- Job: fill two mirrored openings in the dark hood of a small camera drone with bright, metal-looking ribbed strips.
- Datum: the hood's crest on its centreline. The hood is 1.05 mm thick and curves fore and aft at 135 mm radius; it is straight across.
- Each opening has its corners at these distances from the centreline and ahead of the crest: (1.5, 5.5), (8.3, 5.5), (10, 16.6), (8.4, 27.8) and (1.5, 27.8) mm.
- Two 1 mm air holes, 9.7 mm either side of the centreline and 29.6 mm ahead of the crest, must stay open.
- Inside the hood, ribs stand 12.9 mm either side of the centreline.
- Outside, a plug-in sensor unit overhangs the rear ends of the openings, to 6.1 mm ahead of the crest. Its flat underside is 0.2 mm above the crest.
- Load: fingers pressing from outside must not push it in easily.
- Environment: dry, indoors and out.
- Number: 200,000 a year.

Both strips sit on one flange, so a single ABS moulding fills both openings and sets their spacing. It goes in from inside the hood and is glued by the flange, which is 1 mm thick and follows the 135 mm curve. The flange reaches 1.2 mm past the openings, and its front edge stops just short of the air holes. The gap is only 0.1 mm, and glue squeezed out there would block them, so the flange's two front corners stay dry. Along the front edge the glue ends 6 mm either side of the centreline, and along the sides 26 mm ahead of the crest. That keeps it 3 mm from either hole, and still covers nine tenths of the flange's lap on the hood. The glue is a thick one, as a thin one would creep along the joint to the holes.

The strips have 0.1 mm of clearance all round and stand 0.2 mm proud of the hood. As the hood falls away from its crest, that leaves 0.1 mm under the sensor unit. On each strip, five shallow V-grooves at 1.4 mm pitch form the ribs. Solid strips on the flange would be 2.25 mm thick and could sink as they cool, so I hollow them from below to 1.45 mm, or 1.25 mm under a groove. Silver paint gives the metal look; the glued flange is masked and stays bare.

The part in CadQuery (millimetres):

```python
"""Grille. The two ribbed strips on the hood, on one flange that is glued under it.

The hood's crest lies at x = 0, y = -30, z = 47.2; ahead is -y, and up is +z.
"""

import cadquery as cq

WALL = 1.05  # the hood's thickness
THIN = 1  # the flange, and the side walls of the hollowed strips
FRONT_Z = 33.5
ROOT_H = 3.6
FOLD_END_PLAY = 0.15
FOLD_HALF = ROOT_H + FOLD_END_PLAY / 2  # with FRONT_Z, this gives the height of the hood's lower edge, FRONT_SEAM
FRONT_SEAM = FRONT_Z + FOLD_HALF
HOOD_Z, HOOD_APEX_Y, HOOD_RADIUS = 47.2, -30, 135  # the hood's section is swept along an arc
STRIP_PLAN = [(1.5, -35.5), (8.3, -35.5), (10, -46.6), (8.4, -57.8), (1.5, -57.8)]
STRIP_PITCH, STRIP_GROOVE, STRIP_PROUD, STRIP_FLANGE = 1.4, 0.45, 0.2, 1.2


def strip_prism(inset, z1):
    """The strip's plan, drawn in by the inset, from the hood's lower edge up to z1."""
    return (
        cq.Workplane("XY", origin=(0, 0, FRONT_SEAM))
        .polyline(STRIP_PLAN)
        .close()
        .offset2D(-inset, "intersection")
        .extrude(z1 - FRONT_SEAM)
    )


def hood_sweep(points):
    """A cross-section (x, z), drawn at the hood's apex and swept along its arc."""
    axis_z = HOOD_Z - HOOD_RADIUS
    return (
        cq.Workplane("XZ", origin=(0, HOOD_APEX_Y, 0))
        .polyline(points)
        .close()
        .revolve(50, (0, axis_z), (1, axis_z))
        .rotate((0, HOOD_APEX_Y, axis_z), (1, HOOD_APEX_Y, axis_z), -25)
    )


def band(x0, x1, z0, z1):
    return hood_sweep([(x0, z0), (x1, z0), (x1, z1), (x0, z1)])


under, top = HOOD_Z - WALL, HOOD_Z + STRIP_PROUD
half = max(x for x, _ in STRIP_PLAN) + STRIP_FLANGE

strip = strip_prism(0.1, HOOD_Z + 1).intersect(band(0, half, under - 0.5, top))
for k in range(1, 6):
    x = STRIP_PLAN[0][0] + k * STRIP_PITCH
    strip = strip.cut(
        hood_sweep([(x - 2 * STRIP_GROOVE, top + 0.2), (x, top - 0.2), (x + 2 * STRIP_GROOVE, top + 0.2)])
    )

hollow = strip_prism(0.1 + THIN, HOOD_Z).intersect(band(0, half, under - 2, under - 0.2))

# the flange's front corners get no glue: the hood's air holes are 0.1 mm ahead of them
y0, y1 = STRIP_PLAN[-1][1] - STRIP_FLANGE, STRIP_PLAN[0][1] + STRIP_FLANGE
grille = (
    cq.Workplane("XY", origin=(0, (y0 + y1) / 2, FRONT_SEAM))
    .rect(2 * half, y1 - y0)
    .extrude(HOOD_Z - FRONT_SEAM)
    .edges("|Z")
    .fillet(1)
    .intersect(band(-half - 1, half + 1, under - THIN, under))
    .union(strip)
    .union(strip.mirror("YZ"))
    .cut(hollow)
    .cut(hollow.mirror("YZ"))
)

result = grille
```
